A motor pinion of module 1.5 with 35 teeth must drive the hollow input shaft of a robot's forearm reducer, 68.25 mm away. The shaft ends in a face with a 50 mm spigot, 5 high, and six M4 threads on a 60 mm circle; cables run through its middle. From that face the pinion's teeth reach from 1 mm below to 17 mm above, and a wall stands at 21 mm, which screw heads must clear. The pinion brings 7.2 N m at peak and the shaft turns at up to 2,750 rpm, in grease. We build 300 a year, one gear in each.

The centre distance settles the tooth count: 2 × 68.25 / 1.5 − 35 = 56, a step of 1.6. The peak torque is then 7.2 × 1.6 = 11.5 N m, or 274 N at the 42 mm pitch radius.

A plain ring does the job. Its 14 mm width lies wholly within the pinion's teeth, and with M4 heads it stands 18 mm high, 3 mm clear of the wall. The 50 mm bore centres it on the spigot and keeps the middle open. Six clearance holes leave 2.75 mm to the bore and nearly 8 mm to the tooth roots.

The force is small, but the teeth run fast and for years, so wear decides the steel: 16MnCr5, carburised. The ring is turned from hollow bar, drilled and hobbed. After hardening only the bore and the face that bears on the shaft are ground, in one chucking, because they set how true the gear runs: the bore centres it, and the face holds it square, for which the spigot is too short. The teeth are cut 0.075 mm thin for backlash.

The model, in CadQuery:

```python
"""J4 gear."""

import math
import cadquery as cq

CLEARANCE = {3: 3.4, 4: 4.5, 5: 5.5, 6: 6.6, 8: 9, 10: 11, 12: 13.5, 16: 18}
EDGE_BREAK = 0.5

J4_SPIGOT = 50

# Involute teeth of 20 degrees; one tooth points along +X.
MODULE = 1.5
TEETH = 56
HIGH = 14
PITCH_RADIUS = MODULE * TEETH / 2
TIP = PITCH_RADIUS + MODULE
BACKLASH = 0.05 * MODULE


def polar(r, degrees):
    return r * math.cos(math.radians(degrees)), r * math.sin(math.radians(degrees))


def flank(module, teeth, backlash, radii):
    """Half a tooth's angle, in degrees, at each radius."""
    pitch, involute = module * teeth / 2, lambda a: math.tan(a) - a
    base = pitch * math.cos(math.radians(20))
    half = (math.pi * module / 2 - backlash) / (2 * pitch) + involute(math.radians(20))
    return [math.degrees(half - involute(math.acos(min(base / r, 1)))) for r in radii]


def tooth_gaps():
    """The gaps between the gear's teeth."""
    root, step = PITCH_RADIUS - 1.25 * MODULE, 180 / TEETH
    radii = [root + 0.3 * MODULE, PITCH_RADIUS - 0.4 * MODULE, PITCH_RADIUS + 0.35 * MODULE, TIP + 0.05]
    halves = flank(MODULE, TEETH, BACKLASH, radii)
    low, high = ([polar(r, step + side * (step - half)) for r, half in zip(radii, halves)] for side in (-1, 1))
    gap = (
        cq.Workplane("XY")
        .moveTo(*low[0])
        .spline(low[1:], includeCurrent=True)
        .lineTo(*polar(TIP + MODULE, step))
        .lineTo(*high[-1])
        .spline(high[-2::-1], includeCurrent=True)
        .threePointArc(polar(root, step), low[0])
        .close()
        .extrude(HIGH)
        .val()
    )
    return cq.Workplane("XY").newObject([gap.rotate((0, 0, 0), (0, 0, 1), 2 * step * k) for k in range(TEETH)])


# blank, with the bore's lower edge broken
gear = (
    cq.Workplane("XY")
    .circle(TIP)
    .circle(J4_SPIGOT / 2)
    .extrude(HIGH)
    .faces("<Z")
    .edges(cq.selectors.RadiusNthSelector(0))
    .chamfer(EDGE_BREAK)
)

# screw holes
gear = (
    gear.faces(">Z")
    .workplane(origin=(0, 0, HIGH))
    .polarArray(60 / 2, 0, 360, 6)
    .hole(CLEARANCE[4])
)

result = gear.cut(tooth_gaps())
```
